- Job: carries a steel roller that drives a ball under a mobile robot, and takes its torque from a belt pulley.
- Datum: the middle of the roller, z along the axis toward the pulley.
- Roller: bore 16 mm, from z = -8 to 8, must not slip.
- Two ball bearings 12 x 28 x 8, outer faces at z = -18.5 and 18.5. The housing locates both outer rings, so no clamping force may pass from one bearing to the other.
- Pulley: D-bore 12 mm, 11 across the flat, from z = 19.5 to 46, behind a 1 mm shim.
- Loads, in the same direction: 320 N from the ball at z = 0, 480 N from the belt at z = 28. Torque 3.5 N m, at which the roller slips on the ball.
- Dry indoor air, floor dust.
- 24 a year.

The belt pulls outside the bearings, so the bending peaks at the front one: 480 x 13.5 = 6,500 N mm. On 12 mm that is 38 MPa, which is light for 42CrMo4. The steel is chosen to keep its press seats and its flat. The axle is turned in two set-ups, gets its flat on the mill and is blackened against rust.

The roller is pressed on a 16.03 mm seat up to a 20 mm collar, which places it. The same 16 mm diameter ends at z = ±10.5 and gives each bearing a shoulder of its own. An M6 thread in each end takes a screw and washer. Each screw clamps one inner ring against its shoulder, the front one through pulley and shim, so the balls carry no clamping force. The ends stop 0.3 mm short of the washers, so that the screws clamp the rings and the washers do not land on the axle. The journals are 12.01 mm for the bearings. The pulley's end is 11.97 mm, so that it slides on.

The part in build123d (millimetres):

```python
"""Roller axle. Each end screw clamps one inner ring on its own shoulder, the front one through pulley and shim, so that no screw's force crosses the balls."""

import math
from typing import NamedTuple
from build123d import *

PITCH = {2.5: 0.45, 3: 0.5, 4: 0.7, 5: 0.8, 6: 1, 8: 1.25, 16: 1.5, 20: 1.5, 24: 1.5}  # M16, M20 and M24 are fine threads
DRIVE_FLAT = 1
ROLLER_WIDTH = 16
AXLE_D = 12
BELT_PLANE = 28  # from the middle of a roller
PULLEY_HUB = (13, -18, 0.5)
AXLE_BEARING = (12, 28, 8)
AXLE_BLOCK = (18, 18.5, 18)
AXLE_SHORT = 0.3
ROLLER_SEAT = 16
ROLLER_PRESS = 0.03
AXLE_COLLAR = (20, 1.5)
AXLE_SHIM = (12, 18, 1)
DOWN = Vector(0, 0, -1)
SIDES = (-1, 1)


class Bore(NamedTuple):
    """A drilled hole: its mouth, its way, the drill and its full depth, the thread and its depth, the countersink."""
    at: Vector
    along: Vector
    d: float
    depth: float
    tap: float = 0
    tap_depth: float = 0
    sink: float = 0
    reamed: bool = False
    flat: bool = False  # a counterbore

    pitch = property(lambda h: round(h.tap - h.d, 2))

    def seen_from(self, place):
        return self._replace(at=point(place, self.at), along=way(place, self.along))


def point(place, *at):
    return (place * Pos(Vector(*at))).position


def way(place, *along):
    return point(place, *along) - place.position


def frame(at, z_dir, x_dir=None):
    return Location(Plane(Vector(at), x_dir=x_dir, z_dir=Vector(z_dir)))


def tapped(at, along, m, depth, through=False, fine=None):
    pitch = fine or PITCH[m]
    thread = depth + 2 * pitch * through
    return Bore(Vector(at), Vector(along), m - pitch, thread + 2 * pitch, m, thread)


def drill(holes):
    """Takes the holes out of the part that is being built."""
    cutters = []
    for h in holes:
        r, mouth = h.d / 2, (h.tap or h.d) / 2
        steps = [(h.sink / 2 + 0.5, -0.5), (mouth, h.sink / 2 - mouth)] if h.sink else [(mouth, -0.5 * (mouth > 1))]
        steps += [(mouth, h.tap_depth), (r, h.tap_depth)] if h.tap else []
        cutters.append(frame(h.at, h.along) * Solid.revolve(half_section([(0, steps[0][1]), *steps, (r, h.depth), (0, h.depth + 0.6 * r * (not h.flat))]), 360, Axis.Z))
    add(cutters, mode=Mode.SUBTRACT)


def chamfered(corners):
    """A closed outline of (a, b) or (a, b, chamfer) corners, as plain points."""
    points = []
    for k, (a, b, *cut) in enumerate(corners):
        for c, d, *_ in (corners[k - 1], corners[(k + 1) % len(corners)])[:2 if cut else 1]:
            share = cut[0] / math.dist((a, b), (c, d)) if cut else 0
            points.append((a + (c - a) * share, b + (d - b) * share))
    return points


def half_section(corners):
    """The face that a turned piece is revolved from; corners are radius, z and chamfer."""
    return Face(Wire.make_polygon([(r, 0, z) for r, z in chamfered(corners)]))


def ring_section(bore, outside, z0, z1, edge=0):
    cut = (edge,) if edge else ()
    return [(bore / 2, z0, *cut), (outside / 2, z0, *cut), (outside / 2, z1, *cut), (bore / 2, z1, *cut)]


def rod(place, r, z0, z1):
    return place * Solid.make_cylinder(r, z1 - z0, Plane.XY.offset(z0))


def block(x0, x1, y0, y1, z0, z1):
    return Solid.make_box(abs(x1 - x0), abs(y1 - y0), abs(z1 - z0), Plane((min(x0, x1), min(y0, y1), min(z0, z1))))


AXLE_SHOULDER, AXLE_ENDS = AXLE_BLOCK[1] - AXLE_BEARING[2], (-AXLE_BLOCK[1], BELT_PLANE - PULLEY_HUB[1])  # the ends: where the two washers lie
AXLE_HOLES = [tapped((0, 0, z - s * AXLE_SHORT), DOWN * s, 6, 12) for z, s in zip(AXLE_ENDS, SIDES)]
AXLE_FLAT = (AXLE_BLOCK[1] + AXLE_SHIM[2] / 2, AXLE_ENDS[1], AXLE_D / 2 - DRIVE_FLAT - 0.015)


def axle_section():
    (back, front), half, (collar, thick) = (h.at.Z for h in AXLE_HOLES), ROLLER_WIDTH / 2, AXLE_COLLAR
    journal, seat, end = (AXLE_D + 0.01) / 2, (ROLLER_SEAT + ROLLER_PRESS) / 2, (AXLE_D - 0.03) / 2
    return [(0, back), (journal, back, 0.5), (journal, -AXLE_SHOULDER), (seat, -AXLE_SHOULDER, 0.3), (seat, half), (collar / 2, half), (collar / 2, half + thick), (seat, half + thick),
            (seat, AXLE_SHOULDER), (journal, AXLE_SHOULDER), (journal, AXLE_BLOCK[1]), (end, AXLE_FLAT[0]), (end, front, 0.5), (0, front)]


corners = axle_section()
holes = AXLE_HOLES
grooves = ()
flats = [AXLE_FLAT]
bore_grooves = ()

reach = max(r for r, *_ in corners) + 1
with BuildPart() as piece:
    revolve(half_section(corners), Axis.Z)
    for z0, z1, d in grooves:
        revolve(half_section(ring_section(d, 2 * reach, z0, z1)), Axis.Z, mode=Mode.SUBTRACT)
    for z0, z1, d in bore_grooves:
        add(rod(Location(), d / 2, z0, z1), mode=Mode.SUBTRACT)
    for z0, z1, x in flats:
        add(block(x, reach, -reach, reach, z0, z1), mode=Mode.SUBTRACT)
    if holes:
        drill(holes)

result = piece.part
```
